In each cheek of a robot's wrist, two equal gears stand 135 mm apart and must turn the same way. They have 49 teeth of module 1.5 and are 12 mm wide. Your gear links them, on a fixed 12 mm pin that lies 73.5 mm from both centres.

It runs on a 6001 ball bearing, 12 × 28 × 8 mm. The bearing's inner ring stands on a boss in the plane of the gears' inner faces. The pin's head, 16 mm across and 3 mm thick, clamps the ring from the other side. The pocket round the pin has a radius of 41 mm.

The gear passes on 13 N m at peak, at up to 2,000 rpm and in both directions, in an oil-filled case that is opened only for repairs. With two in each robot, we need 3,000 a year.

With 73.5 mm to both neighbours at module 1.5, the gear has 49 teeth as well, and a tip diameter of 76.5 mm. That leaves 2.7 mm to the pocket's wall.

Each mesh carries 13/0.03675 = 354 N. Every tooth is loaded on both flanks in each turn, since one neighbour drives it and the other resists. I therefore hob the gear from 16MnCr5 and case harden it; the bore is ground afterwards, so that it is true for the bearing. The teeth take the neighbours' full 12 mm of width.

The bore has two steps. The first, 27.98 mm across and 8 mm deep, grips the bearing's outer ring, so the ring cannot creep under the turning load. The other 4 mm narrow to 24 mm: a shoulder that stops the ring, and an opening that clears the pin's head by 4 mm all round. The head thus sits inside the gear's width and needs no extra room.

CAD program (build123d, mm):

```python
"""Idler gear."""

import math
from collections import namedtuple
from build123d import *

RIGHT = (1, 0, 0)
LEFT = (-1, 0, 0)
FRONT = (0, 1, 0)
UP = (0, 0, 1)
DOWN = (0, 0, -1)
STOCK = 3  # on cast faces that are machined
LEAD_IN = 0.5
PRESS, LARGE_PRESS = 0.02, 0.035  # off the bores for pins and hubs, under and from 20 across
PLAY = 0.04
PITCH = {3: 0.5, 4: 0.7, 5: 0.8, 6: 1, 8: 1.25, 10: 1.5, 12: 1.75, 16: 2}
CLEAR = {3: 3.4, 4: 4.5, 5: 5.5, 6: 6.6, 8: 9, 10: 11, 12: 13.5, 16: 17.5}
KEY_W = 5
KEY_L = 14
KEY_SEAT = 3
KEY_WAY = 2.3
PUSH_FIT, END_GAP = 0.02, 0.5  # a hub that a centre screw clamps: over its bore, and over the end of its shaft
BEARINGS = {"6001": (12, 28, 8), "6002": (15, 32, 9), "6202": (15, 35, 11), "6006": (30, 55, 13), "61813": (65, 85, 10), "61816": (80, 100, 10), "32916": (80, 110, 20)}
RING_FITS = {"6001": (0.01, 0.02), "6002": (0.01, -0.01), "6202": (0.01, -0.01), "6006": (0.01, -0.02), "61813": (-0.02, 0.01), "61816": (0.01, -0.02), "32916": (-0.01, 0.03)}
DOWEL = (8, 16)
SMALL_DOWEL = (4, 10)
DOWEL_PLAY = 0.1
SHIM_T = 0.5  # as drawn; shims are picked from 0.3 to 0.8 thick
Motor = namedtuple("Motor", "side length flange pilot circle screw shaft shaft_l collar key torque")  # the pinion is pressed home on the collar
MOTOR_1 = Motor(150, 244, 14, 110, 165, 10, 32, 79, 26, 10, 14)
PLUG_IN = (12, 18)  # the bore in motor 4's shaft for its pinion's shank
Gear = namedtuple("Gear", "module teeth width thinner shift", defaults=(0.05, 0))  # thinner: this gear's share of the backlash
PINION_1, WHEEL_1 = Gear(2.5, 28, 28, 0.125), Gear(2.5, 100, 24, 0.125)
PINION_4, STAGE_WHEEL = Gear(1, 16, 14, 0.02, 0.3), Gear(1, 128, 12, 0.02, -0.3)
STAGE_PINION, WHEEL_4 = Gear(1.5, 14, 25, 0.02, 0.3), Gear(1.5, 104, 24, 0.02, -0.3)
WRIST_PINION, WHEEL_5, WHEEL_6 = Gear(1.5, 35, 14), Gear(1.5, 63, 12), Gear(1.5, 56, 12)
WRIST_GEAR = Gear(1.5, 49, 12)
ELBOW_FRONT = 215
MOTOR_4_WALL = (150, 167)  # motor 4 stands in a pocket, close behind its mesh
TAPER_YS = (218, 274)  # rear faces of the tube's two bearings
WHEEL_6_Y, WHEEL_5_Y, STAGE_Y, WHEEL_4_Y = 132, 150, 172, 190
STAGE_NEEDLE = (18, 32, 16)
STAGE_FLOAT = 0.4


def polar(r, angle, centre=(0, 0)):
    return centre[0] + r * math.cos(math.radians(angle)), centre[1] + r * math.sin(math.radians(angle))


def ring(d, count, first=0, centre=(0, 0)):
    return [polar(d / 2, first + 360 * k / count, centre) for k in range(count)]


def four(w, h, centre=(0, 0)):
    return [(centre[0] + i * w / 2, centre[1] + j * h / 2) for i, j in ((-1, -1), (1, -1), (1, 1), (-1, 1))]


def oblong(w, h, r, centre=(0, 0)):
    return [(*spot, r) for spot in four(w - 2 * r, h - 2 * r, centre)]


def on(axis, level, spots):
    """Points on the plane square to that axis, from their two other coordinates."""
    return [{"x": (level, u, v), "y": (u, level, v), "z": (u, v, level)}[axis] for u, v in spots]


def toward(way, point=(0, 0, 0), x=None):
    """A frame at the point, with its z along the way."""
    return Plane(point, x_dir=x or (FRONT if way in (RIGHT, LEFT) else RIGHT if abs(way[0]) < 1e-9 else UP), z_dir=way).location


def tight(d):
    """The bore that grips a pin or shaft of that size."""
    return round(d - (PRESS if d < 20 else LARGE_PRESS), 3)


def journal(size):
    return round(BEARINGS[size][0] + RING_FITS[size][0], 3)


def housing(size):
    return round(BEARINGS[size][1] - RING_FITS[size][1], 3)


GEAR_HUB, GEAR_RECESS = 5, (23, 2.5)  # the wrist gears' hubs, and their recesses for the end washers
WHEEL_1_SPOTS = ring(96, 6)
WHEEL_4_SPOTS = ring(68, 10)
WHEEL_4_DOWEL = (0, WHEEL_4_SPOTS[0][0])


def belt(circles, inset=0.0, axis="z", level=0.0):
    """The outline of arcs and tangents that runs anticlockwise round the circles, drawn in by inset."""
    normals = [math.atan2(b[1] - a[1], b[0] - a[0]) - math.acos((a[2] - b[2]) / math.dist(a[:2], b[:2])) for a, b in zip(circles, circles[1:] + circles[:1])]
    arcs = []
    for (x, y, r), start, end in zip(circles, normals[-1:] + normals[:-1], normals):
        sweep_ = (end - start) % math.tau if r > 0 else -((start - end) % math.tau)
        radius = max(r - inset, min(r, 3)) if r > 0 else r - inset
        centre = polar((r - inset - radius) / math.cos(sweep_ / 2), math.degrees(start + sweep_ / 2), (x, y))
        arcs.append(on(axis, level, [polar(radius, math.degrees(start + sweep_ * t), centre) for t in (0, 0.5, 1)]))
    return Wire([e for a, b in zip(arcs, arcs[1:] + arcs[:1]) for e in (Edge.make_three_point_arc(*a), Edge.make_line(a[2], b[0]))])


def stack(axis, circles, levels):
    """A drafted body through one outline at several (level, inset); a third number rounds the crease at that level."""
    solid = Solid.make_loft([belt(circles, level[1], axis, level[0]) for level in levels], ruled=True)
    k = "xyz".index(axis)
    for level, _, radius in (row for row in levels if len(row) == 3):
        solid = solid.fillet(radius, [e for e in solid.edges() if all(abs(tuple(e @ t)[k] - level) < 1e-4 for t in (0, 0.5, 1))])
    return solid


def spun(profile, frame=Location()):
    """A body of revolution about the frame's z, from (r, z) corners; a third number rounds that corner."""
    face = Face(Wire.make_polygon([(p[0], 0, p[1]) for p in profile]))
    for r, z, radius in (p for p in profile if len(p) == 3):
        face = face.fillet_2d(radius, [face.vertices().sort_by_distance((r, 0, z))[0]])
    return Solid.revolve(face, 360, Axis.Z).moved(frame)


def slab(axis, low, high):
    return Solid.extrude(Face(Wire.make_polygon(on(axis, low, four(4000, 4000)))), on(axis, high - low, [(0, 0)])[0])


Flat = namedtuple("Flat", "name way points")
Seat = namedtuple("Seat", "name way points d depth fit over", defaults=(0, False, STOCK + 1))
Holes = namedtuple("Holes", "name way points d depth kind", defaults=("drill",))
Pad = namedtuple("Pad", "name way points side d")
Slot = namedtuple("Slot", "name way points d depth over", defaults=(STOCK,))


def pilot_depth(cut):
    """How deep the drill goes before a tap or reamer."""
    return cut.depth + {"drill": 0, "ream": 1, "tap": 3 * PITCH.get(cut.d, 0)}[cut.kind]


def pilot_drill(cut):
    return round(round((cut.d - {"drill": 0, "ream": 0.2, "tap": PITCH.get(cut.d, 0)}[cut.kind]) * 20) / 20, 2)


def machine(cuts):
    """Takes the machined features off the part that is being built."""
    tools = []
    for cut in cuts:
        spots = [toward(cut.way, p) for p in cut.points]
        if isinstance(cut, Flat):
            tool = slab("z", 0, 100)
        elif isinstance(cut, Pad):
            tool = stack("z", oblong(cut.side, cut.side, cut.d / 2), [(0, 0), (STOCK, 0)])
        elif isinstance(cut, Slot):
            a, b = map(Vector, cut.points)
            outline = belt([(0, 0, cut.d / 2), ((b - a).length, 0, cut.d / 2)], level=cut.over)
            tool, spots = Solid.extrude(Face(outline), (0, 0, -cut.depth - cut.over)), [toward(cut.way, a, tuple(b - a))]
        elif isinstance(cut, Seat):
            r = cut.d / 2
            wall = [(r, -LEAD_IN), (r + LEAD_IN + 0.1, 0.1), (r, 0.1)] if cut.fit else []
            tool = spun([(0, -cut.depth), (r, -cut.depth), *wall, (r, cut.over), (0, cut.over)])
        else:
            r, deep = pilot_drill(cut) / 2, pilot_depth(cut)
            wall = [] if cut.kind == "drill" else [(r, -cut.depth), (cut.d / 2, -cut.depth)]
            tool = spun([(0, -deep - r / math.tan(math.radians(59))), (r, -deep), *wall, (cut.d / 2, 1.5), (0, 1.5)])
        tools += [tool.moved(spot) for spot in spots]
    if tools:
        add(tools, mode=Mode.SUBTRACT)


def dowel_hole(way, spots, dowel=DOWEL, pressed=True):
    """A dowel is pressed half into one piece, and slides into the other."""
    d, long = dowel
    return Holes("dowel hole", way, spots, tight(d) if pressed else d + DOWEL_PLAY, long / 2 + (0 if pressed else 1), "ream")


Turned = namedtuple("Turned", "outside inside", defaults=((),))


def length(piece):
    return sum(step[1] for step in piece.outside)


def contour(steps, side):
    """(r, z) along a row of steps, with a lead-in on each edge that stands out. side: 1 outside, -1 in a bore."""
    line, z = [], 0
    for k, (d, long) in enumerate(steps):
        for end, other in ((0, k - 1), (1, k + 1)):
            rise = side * (d - steps[other][0]) / 2 if 0 <= other < len(steps) else 1
            corner = [(d / 2, z + end * long)]
            if d and rise > LEAD_IN + 0.2:
                corner = [(d / 2 - side * LEAD_IN, z + end * long), (d / 2, z + (long - LEAD_IN if end else LEAD_IN))]
            line += corner[::-1] if end else corner
        z += long
    return line


def turned(piece):
    return spun(contour(piece.outside, 1) + contour(piece.inside or [(0, length(piece))], -1)[::-1])


def flank(gear, teeth, over, deep=1.25):
    """(radius, half the tooth's angle) from root to tip of a 20 degree involute."""
    m, pressure = gear.module, math.radians(20)
    pitch = m * teeth / 2
    base, root, tip = pitch * math.cos(pressure), pitch + m * (gear.shift - deep), pitch + m * (gear.shift + 1 + over)
    half = m * (math.pi / 2 + 2 * gear.shift * math.tan(pressure) - gear.thinner / m) / (2 * pitch) + math.tan(pressure) - pressure
    first, last = (math.sqrt(max((r / base) ** 2 - 1, 0.004)) for r in (root, tip))
    rolls = [first + (last - first) * t for t in (0, 0.35, 0.6, 0.8, 1)]
    line = [(base * math.hypot(1, t), math.degrees(half - t + math.atan(t))) for t in rolls]
    return line if line[0][0] < root + 0.01 else [(root, line[0][1]), *line]


def flank_edges(line, angle, side):
    spots = [polar(r, angle + side * half) for r, half in line]
    return [Edge.make_spline([Vector(p) for p in spots[-5:]])] + ([Edge.make_line(*spots[:2])] if len(spots) > 5 else [])


def tooth_gaps(gear, z):
    """All that the hob takes off a blank, from z up. A tooth stands on +x."""
    line, step, edges = flank(gear, gear.teeth, 0.1), 360 / gear.teeth, []
    (root, foot), (tip, land) = line[0], line[-1]
    for a in (k * step for k in range(gear.teeth)):
        edges += [*flank_edges(line, a, -1), Edge.make_line(polar(tip, a - land), polar(tip, a + land)), *flank_edges(line, a, 1),
                  Edge.make_line(polar(root, a + foot), polar(root, a + step - foot))]
    return Solid.extrude(Face(Wire.make_circle(tip + 2), [Wire(edges)]), (0, 0, gear.width)).moved(Pos(0, 0, z))


def tip_d(gear):
    return gear.module * (gear.teeth + 2 + 2 * gear.shift)


def keyway(bore, width=KEY_W):
    """Width of a hub's keyway, and its floor from the axis (DIN 6885)."""
    return width, round(bore) / 2 + (KEY_WAY if width == KEY_W else 3.3)


def cut_keyway(bore, width=KEY_W):
    Box(keyway(bore, width)[1], width, 400, align=(Align.MIN, Align.CENTER, Align.CENTER), mode=Mode.SUBTRACT)


def key_seat(d, z, long=KEY_L):
    """DIN 6885, P9."""
    return Slot("key seat", RIGHT, [(d / 2, 0, z + side * (long + 0.1 - KEY_W) / 2) for side in (-1, 1)], tight(KEY_W), KEY_SEAT)


STAGE_FOOT, STAGE_HEAD = MOTOR_4_WALL[1] - BEARINGS["6202"][2], ELBOW_FRONT + STAGE_NEEDLE[2]
SHAFT_D, OUTER_D = 15, 30
JOURNAL_Y = WHEEL_4_Y + WHEEL_4.width
HUB_L = 16
NEEDLE, NEEDLE_SEAL = (18, 24, 12), (18, 24, 3)  # HK 1812, and the seal behind it that keeps the oil out of the shaft
NEEDLE_SEAT = (NEEDLE[1] - PRESS, 1 + NEEDLE[2] + NEEDLE_SEAL[2])
THRUST_WASHER, END_PLAY = (18.2, 28, 2), 0.1  # picked to thickness: the front one sets the small bevel, the rear one the inner shaft's end play
OUTER_Y = WHEEL_5_Y
INNER_Y = WHEEL_6_Y
OUTER_NECK = (OUTER_D - 0.2, NEEDLE_SEAT[1])
SPACER_Y = OUTER_Y + OUTER_NECK[1] + HUB_L + 2
INNER_HUB = OUTER_Y - END_PLAY - THRUST_WASHER[2] - INNER_Y
GEAR_SEAT = GEAR_HUB + WRIST_GEAR.width - GEAR_RECESS[1] - END_GAP
Spur = namedtuple("Spur", "gear blank teeth_z key cuts", defaults=(0, 0, ()))


def hubbed(gear, bore, hub_d, total, key=KEY_W):
    return Spur(gear, Turned([(tip_d(gear), gear.width), (hub_d, total - gear.width)], [(tight(bore), total)]), 0, key)


STAGE_D, STAGE_HUB = 16, STAGE_Y + STAGE_WHEEL.width - MOTOR_4_WALL[1]
STAGE_KEY = (STAGE_D, BEARINGS["6202"][2] + STAGE_HUB / 2)
WHEEL_1_BORE, WHEEL_4_BORE = BEARINGS["61816"][0] + PLAY, BEARINGS["32916"][0] + 0.005
WHEEL_4_RIM = TAPER_YS[0] - JOURNAL_Y - SHIM_T
SPURS = {
    "axis_1_pinion": hubbed(PINION_1, MOTOR_1.shaft, 52, 56, MOTOR_1.key),
    "axis_1_wheel": Spur(WHEEL_1, Turned([(tip_d(WHEEL_1), WHEEL_1.width)], [(WHEEL_1_BORE, 10), (210, WHEEL_1.width - 10)]), cuts=[Holes("screw holes", DOWN, on("z", 0, WHEEL_1_SPOTS), CLEAR[6], 11)]),
    "axis_4_pinion": Spur(PINION_4, Turned([(PLUG_IN[0] + PRESS, PLUG_IN[1]), (tip_d(PINION_4), PINION_4.width)]), PLUG_IN[1]),
    "stage_wheel": hubbed(STAGE_WHEEL, STAGE_D, 27, STAGE_HUB),
    "stage_pinion": Spur(STAGE_PINION, Turned([(journal("6202"), BEARINGS["6202"][2]), (STAGE_D, STAGE_HUB), (STAGE_NEEDLE[0], WHEEL_4_Y - 1 - STAGE_Y - STAGE_WHEEL.width),
                                               (tip_d(STAGE_PINION), STAGE_PINION.width), (STAGE_NEEDLE[0], STAGE_HEAD - STAGE_FLOAT - JOURNAL_Y)]), WHEEL_4_Y - 1 - STAGE_FOOT, cuts=[key_seat(*STAGE_KEY)]),
    "axis_4_wheel": Spur(WHEEL_4, Turned([(tip_d(WHEEL_4), WHEEL_4.width), (90, WHEEL_4_RIM)], [(49, WHEEL_4.width), (WHEEL_4_BORE, WHEEL_4_RIM)]),
                         cuts=[Holes("screw holes", DOWN, on("z", 0, WHEEL_4_SPOTS), CLEAR[6], WHEEL_4.width + 1), Seat("counterbores", DOWN, on("z", 0, WHEEL_4_SPOTS), 11, 6, over=1),
                               dowel_hole(UP, on("z", WHEEL_4.width, [WHEEL_4_DOWEL]), SMALL_DOWEL, False)]),
    "wrist_motor_pinion": hubbed(WRIST_PINION, SHAFT_D, 28, 32),
    "outer_shaft_wheel": hubbed(WHEEL_5, OUTER_D, 44, SPACER_Y - OUTER_Y),
    "inner_shaft_wheel": hubbed(WHEEL_6, SHAFT_D, 32, INNER_HUB),
    "wrist_gear": Spur(WRIST_GEAR, Turned([(tip_d(WRIST_GEAR), WRIST_GEAR.width), (25, GEAR_HUB)], [GEAR_RECESS, (SHAFT_D + PUSH_FIT, GEAR_SEAT + END_GAP)]), key=KEY_W),
    "idler_gear": Spur(WRIST_GEAR, Turned([(tip_d(WRIST_GEAR), WRIST_GEAR.width)], [(housing("6001"), 8), (24, WRIST_GEAR.width - 8)])),
}
name = "idler_gear"

gear, blank, teeth_z, key, cuts = SPURS[name]
with BuildPart() as wheel:
    add(turned(blank))
    machine(cuts)
    if key:
        cut_keyway(blank.inside[-1][0], key)
    add(tooth_gaps(gear, teeth_z), mode=Mode.SUBTRACT)

result = wheel.part
```
